On the front wall of a drawing robot, this part guides two upright 3 mm rods that travel 6 mm to raise and lower a pen. From the wall's outer face, the rods stand 8.95 mm out and 10 mm either side of the middle; heights are above the paper. The pen's holder, 12.4 mm wide, moves between the rods, and the rods need guidance near 76 and 104 mm, where a knock brings sideways loads of 17 and 27 N. A stop pushes down on the upper guide's top, at 105 mm, with up to 17 N. Two M3 screws at 108.5 mm, 4.7 mm either side of the middle, hold it to the wall. Moving parts pass 2.9 mm from the wall. A plate above, from 117.5 to 120.5 mm, has a notch 26 mm wide to steady the top. Ten are made a year.

Two shelves 27 mm apart guide the rods better than one long block and leave the middle open. Each is a fork with a 13.4 mm gap, so the pen's holder passes with 0.5 mm a side.

The back is 2.6 mm thick and its screw heads are countersunk, because moving parts pass at 2.9 mm. A 25.6 mm tenon enters the notch above and keeps the guide from twisting on its two close screws.

The shelves are 3 mm thick with arms 6.8 mm wide. A 27 N knock gives 13.5 N an arm at 6.4 mm, or 13.5 x 6.4/23 = 3.8 MPa.

I print it solid in PLA on its side, so that the layers run from the back into the shelves and no layer joint lies at their roots. Each rod's two 3.2 mm holes are then drilled in line, since printed holes would not line up well enough to slide.

The part in FreeCAD (millimetres):

```python
"""Pen guide. Its back lies on z = 0, and y is the height over the paper. The rods run in its two forked shelves."""

from math import sqrt
import FreeCAD as App
import Part
from FreeCAD import Vector

ROOT2 = sqrt(2)
M3_CLEAR = 3.4
M3_SINK = 6.9  # takes the ISO 10642 head
SHEET = 2.5
NARROW_SIDE, WIDE_SIDE = 18.5, 48.5  # sides of the eight-sided space inside the robot's walls, corner to corner, narrow and wide in turn; the front one is narrow
NARROW_IN = NARROW_SIDE / 2 + WIDE_SIDE / ROOT2
NARROW_OUT = NARROW_IN + SHEET
FOOT_Z, WALL_H = 19, 96
RIM_Z = FOOT_Z + WALL_H
NARROW_BOLT = 4.7
TOP_BOLT_DOWN = 6.5
TOP_BOLT_Z = RIM_Z - TOP_BOLT_DOWN
LID_TOP = RIM_Z + SHEET
PLATE_T = 3
PLATE_TOP = LID_TOP + PLATE_T
GUIDE_T, GUIDE_W, GUIDE_Z, TENON_W, TENON_PLAY = 2.6, 33, 74.5, 25.6, 0.2
SHELF_TOPS, SHELF_T, SHELF_L, SHELF_GAP = (78, 105), 3, 11, 13.4
ROD_X = 55
ROD_Y = 10
ROD_HOLE = 3.2
COLLAR_W = 27


def both(x, y):
    return [(-x, y), (x, y)]


part = Part.makeBox(GUIDE_W, LID_TOP - TENON_PLAY - GUIDE_Z, GUIDE_T, Vector(-GUIDE_W / 2, GUIDE_Z, 0))
tenon = Part.makeBox(TENON_W, PLATE_TOP - GUIDE_Z, GUIDE_T, Vector(-TENON_W / 2, GUIDE_Z, 0))
part = part.fuse(tenon).removeSplitter()

prong_w = (COLLAR_W - SHELF_GAP) / 2
for top in SHELF_TOPS:
    for x in (-COLLAR_W / 2, SHELF_GAP / 2):
        prong = Part.makeBox(prong_w, SHELF_T, SHELF_L, Vector(x, top - SHELF_T, GUIDE_T))
        part = part.fuse(prong)
    for x, z in both(ROD_Y, ROD_X - NARROW_OUT):
        rod_hole = Part.makeCylinder(ROD_HOLE / 2, SHELF_T + 0.4, Vector(x, top - SHELF_T - 0.2, z), Vector(0, 1, 0))
        part = part.cut(rod_hole)

for x, y in both(NARROW_BOLT, TOP_BOLT_Z):
    part = part.cut(Part.makeCylinder(M3_CLEAR / 2, GUIDE_T + 2, Vector(x, y, -1)))
    # 90 degree countersink, as deep as its radius
    part = part.cut(Part.makeCone(M3_SINK / 2, 0, M3_SINK / 2, Vector(x, y, GUIDE_T), Vector(0, 0, -1)))

result = part.removeSplitter()
Part.show(result)
```
